Each end of a 26 mm wide air valve needs a part that forms the cylinder for a 16 mm piston seal and carries a pilot valve, at 10 bar and -5 to 50 °C; 100,000 are needed a year. From the body's end face and base plane, the cylinder's axis is 15.5 mm up, a 16 mm register projects 2 mm, the piston stops 19 mm out, and M3 threads lie at ±10 mm, 6.5 and 30.5 mm up; pilot supply enters 28.5 mm up, exhaust returns at ±4.75 mm, 33.5 mm up, and a cord gasket 1.9 mm high rings these openings. The pilot sits 37 mm up, its M3 screws 12.5 mm out at ±4.85 mm, in M3 × 4 inserts melted into 4 mm holes, its exhaust, supply and outlet ports 10.1, 13.9 and 17.7 mm out; air pushes with 350 N on the cylinder's axis and 24 N at the supply, and 29 mm of length is free.

Cylinder, pilot seat and crossing ducts come in one piece if the cap is injection moulded with slides, here in PA6-GF30. Every duct is straight, so a pin can draw from it.

The cylinder is 16.25 mm wide behind its lead-in and 19 mm deep, with 0.5° of draft, and fits over the register. Its floor, 3 mm thick, stops the piston. The thinnest wall that holds pressure, about 2 mm, lies under the pockets in the pilot seat: 1 × 8 / 2 = 4 N/mm² at 10 bar.

The cylinder lies nearer the lower screws, so each of those takes (350 × 15 + 24 × 2) / 24 / 2 = 110 N. The heads are sunk to leave 13.8 mm under them, and an M3 × 20 then reaches 6.2 mm into the body.

The gasket's groove is 1.5 mm deep, which squeezes the cord by 21%. Pockets from the inner face, the pilot seat and the underside thin the heavy corners, so that the moulding cools evenly.

CAD program (CadQuery, mm):

```python
"""End cap."""

from math import copysign, radians, sqrt, tan
import cadquery as cq

BODY_L, WIDTH, CROWN, ARCH_R, EAVE_R = 82, 26, 38, 37, 1.5
FACE = BODY_L / 2
DRAFT = 0.5
EDGE_R = 0.3
GROOVE_W = 1.5
GROOVE_H = 1.5
FEED_Z = 28.5
FEED_D = 3.5
VENT_Z = 33.5
VENT_Y = 4.75
AXIS_Z = 15.5
CYLINDER_D = 16.25
CYLINDER_L = 19
CAP_L, CAP_GRIP, CAP_MID, DECK = 22, 13.8, 18.5, 37
CAP_SCREWS = [(y, CAP_MID + z) for y in (-10, 10) for z in (-12, 12)]
CBORE_D = 6.4
CBORE_SLOT = 3.6
CLEAR_D = 3.7
FLUTE_L, FLUTE_W, FLUTE_H, FLUTE_PITCH = 19, 2, 1, 4
SEAM = 46.7
PILOT_W = 15
HOUSING_L = 15.3
SCREW_X = 6.8
SCREW_Y = 4.85
DUCT_D = 1.6
DUCT_PITCH = 3.8
INLET_X = 8.2
EXHAUST_X, OUTLET_X = INLET_X - DUCT_PITCH, INLET_X + DUCT_PITCH
FOOT_L = 3.5


def along_z(d, z0, z1, x=0, y=0):
    return cq.Workplane("XY", origin=(x, y, z0)).circle(d / 2).extrude(z1 - z0)


def cored(d, start, way, length):
    """A moulded round, d across at its start and drafted from there."""
    return cq.Solid.makeCone(
        d / 2, d / 2 - length * tan(radians(DRAFT)), length, cq.Vector(*start), cq.Vector(*way)
    )


def cored_x(d, x0, x1, y=0, z=0):
    return cored(d, (x0, y, z), (x1 - x0, 0, 0), abs(x1 - x0))


def cored_z(d, z0, z1, x=0, y=0):
    return cored(d, (x, y, z0), (0, 0, z1 - z0), abs(z1 - z0))


def brick(x0, x1, width, z0, z1, y=0):
    centre = ((x0 + x1) / 2, y, (z0 + z1) / 2)
    return cq.Workplane("XY", origin=centre).box(abs(x1 - x0), width, abs(z1 - z0))


def rounded_rect(length, width, r):
    return cq.Sketch().rect(length, width).vertices().fillet(r)


def cap_discs(grow):
    feed_r = FEED_D / 2 + 1
    bore_r, vent_r = FEED_Z - AXIS_Z - feed_r, VENT_Z - FEED_Z - feed_r
    bore = cq.Workplane("YZ", origin=(0, 0, AXIS_Z)).circle(bore_r + grow).extrude(GROOVE_H)
    feed = cq.Workplane("YZ", origin=(0, 0, FEED_Z)).circle(feed_r + grow).extrude(GROOVE_H)
    vent_h = 2 * (vent_r + grow)
    vent = (
        cq.Workplane("YZ", origin=(0, 0, VENT_Z))
        .slot2D(2 * VENT_Y + vent_h, vent_h)
        .extrude(GROOVE_H)
    )
    return bore.union(feed).union(vent)


def cap_track(width):
    """Three loops, round the bore, the pilot supply and the pilot exhaust."""
    return cap_discs(width / 2).cut(cap_discs(-width / 2))


seam = SEAM - FACE
eave_z = CROWN - ARCH_R + sqrt(ARCH_R**2 - (WIDTH / 2) ** 2)
p = (
    cq.Workplane("YZ")
    .moveTo(-WIDTH / 2, 0)
    .lineTo(WIDTH / 2, 0)
    .lineTo(WIDTH / 2, eave_z)
    .threePointArc((0, CROWN), (-WIDTH / 2, eave_z))
    .close()
    .extrude(CAP_L)
    .edges("|X")
    .edges(">Z")
    .fillet(EAVE_R)
    .faces(">X")
    .edges()
    .fillet(EDGE_R)
)
p = p.cut(brick(seam - FOOT_L - 0.2, seam + HOUSING_L + 0.2, PILOT_W + 0.4, DECK, CROWN))  # the pilot's seat
for y, z in CAP_SCREWS:
    p = p.cut(cored_x(CLEAR_D, CAP_GRIP, 0, y, z))
    p = p.cut(cored_x(CBORE_D, CAP_L, CAP_GRIP, y, z))
    p = p.cut(
        brick(CAP_GRIP, CAP_L, 2, z - CBORE_SLOT / 2, z + CBORE_SLOT / 2, y=copysign(WIDTH / 2, y))
    )
flutes = (
    cq.Workplane("YZ", origin=(CAP_L - 1 - FLUTE_L, 0, CAP_MID))
    .rarray(WIDTH, FLUTE_PITCH, 2, 3)
    .rect(2 * FLUTE_H, FLUTE_W)
    .extrude(FLUTE_L)
)
p = p.cut(flutes)

# cylinder, gasket groove and ducts
p = p.cut(cored_x(CYLINDER_D, 0, CYLINDER_L, z=AXIS_Z))
p = p.cut(
    cq.Solid.makeCone(
        CYLINDER_D / 2 + 0.3, CYLINDER_D / 2, 0.8, cq.Vector(0, 0, AXIS_Z), cq.Vector(1, 0, 0)
    )
)
p = p.cut(cored_x(2.5, 0, seam + INLET_X + 1, z=FEED_Z))
for span, end in ((2 * VENT_Y, EXHAUST_X - 2), (DUCT_D, EXHAUST_X + 1)):
    p = p.cut(
        cq.Workplane("YZ", origin=(0, 0, VENT_Z))
        .slot2D(span + 1.3, 1.3)
        .extrude(seam + end, taper=DRAFT)
    )
p = p.cut(cap_track(GROOVE_W))
for x, z in ((EXHAUST_X, VENT_Z), (INLET_X, FEED_Z), (OUTLET_X, AXIS_Z)):
    p = p.cut(cored_z(DUCT_D, DECK, z, seam + x))
for y in (-SCREW_Y, SCREW_Y):
    p = p.cut(along_z(4, DECK - 4, DECK, seam + SCREW_X, y))
    p = p.cut(along_z(3.2, DECK - 5.2, DECK, seam + SCREW_X, y))

# coring from the inner face, the seat and the underside
for s in (-1, 1):
    p = p.cut(cored_x(3, 0, CYLINDER_L + 1, s * 9.6, 24.7))
    p = p.cut(cored_x(3, 0, CAP_GRIP - 1, s * 6, 27.6))
for y in (-4.2, 4.2):
    p = p.cut(
        cq.Workplane("XY", origin=(18, y, DECK))
        .placeSketch(rounded_rect(4, 2.6, 0.8))
        .extrude(-12, taper=DRAFT)
    )
p = p.cut(
    cq.Workplane("XY", origin=(CAP_L / 2, 0, 0))
    .placeSketch(rounded_rect(16, 10, 1.5))
    .extrude(5, taper=1)
)

result = p
```
